- Job: lead 200 A continuously from a thyristor inside a power module to a cable terminal on top, and pass the chip's heat down.
- Datum: centre of the module's cooling face; z up, y toward the terminal's end.
- Below: soldered to a 24 x 24 mm copper foil, centred at y = 15, top at z = 4.23.
- On it: a chip 20 x 14 mm at x = 1.5, y = 18, and the end of a copper strap from y = 3 to 9.
- The other pole mirrors it beyond y = 0; keep 6 mm between them at the foils.
- Room's end wall: y = 30.4; side walls: x = ±14.8.
- Terminal: M8 bolt at y = 19 for a lug 28 mm wide. Its nut is dropped in from above, top at z = 31, and must then be held down.
- Cable pull: 351 N.
- 30,000 a year.

Current and heat both call for copper, and the nut decides the shape. I stamp a 23 x 2.5 mm strip of soft ETP copper to an L and tin it. Once the nut is in its pocket, the upright end is folded over it, so the finished part is a C that traps the nut.

The section is 57.5 mm² from foot to pad: 200 / 57.5 = 3.5 A/mm². At the 9 mm bolt hole only 35 mm² remain, but there the lug is clamped on top and takes over the current.

The foot starts at y = 3, which keeps the 6 mm between poles. The riser's outer face is at y = 30, just inside the wall. The pad ends at y = 10, so the two terminals' pads stay 20 mm apart in air. The bends have a 2 mm inner radius, which soft copper takes.

CAD program (CadQuery, mm):

```python
"""Electrode. Foot, riser and terminal pad; the pad stands upright until it is folded over the nut."""

import math
import cadquery as cq

MODULE_H = 31
PLATE_T = 3
CERAMIC_T = 0.63
FOIL_T = 0.3
POLE_GAP = 6
BAR_W, BAR_T, BAR_R, BAR_OUT, BAR_TIP = 23, 2.5, 2, 30, 10  # 3.5 A/mm2 at 200 A; one section from foot to pad
BOLT_Y = 19
BOLT_HOLE = 9
CERAMIC_Z = PLATE_T + FOIL_T
BAR_Z = CERAMIC_Z + CERAMIC_T + FOIL_T
folded = True

mid_r, y, low, high = BAR_R + BAR_T / 2, BAR_OUT - BAR_T / 2, BAR_Z + BAR_T / 2, MODULE_H + BAR_T / 2
upright = high + y - 2 * mid_r + math.radians(90) * mid_r

path = (
    cq.Workplane("YZ")
    .moveTo(POLE_GAP / 2, low)
    .lineTo(y - mid_r, low)
    .tangentArcPoint((y, low + mid_r), relative=False)
)
if folded:
    path = (
        path.lineTo(y, high - mid_r)
        .tangentArcPoint((y - mid_r, high), relative=False)
        .lineTo(BAR_TIP, high)
    )
    hole = cq.Workplane("XY", origin=(0, BOLT_Y, high))
else:
    path = path.lineTo(y, upright - BAR_TIP)
    hole = cq.Workplane("XZ", origin=(0, y, upright - BOLT_Y))

result = (
    cq.Workplane("XZ", origin=(0, POLE_GAP / 2, low))
    .rect(BAR_W, BAR_T)
    .sweep(path)
    .cut(hole.circle(BOLT_HOLE / 2).extrude(BAR_T, both=True))
)
```
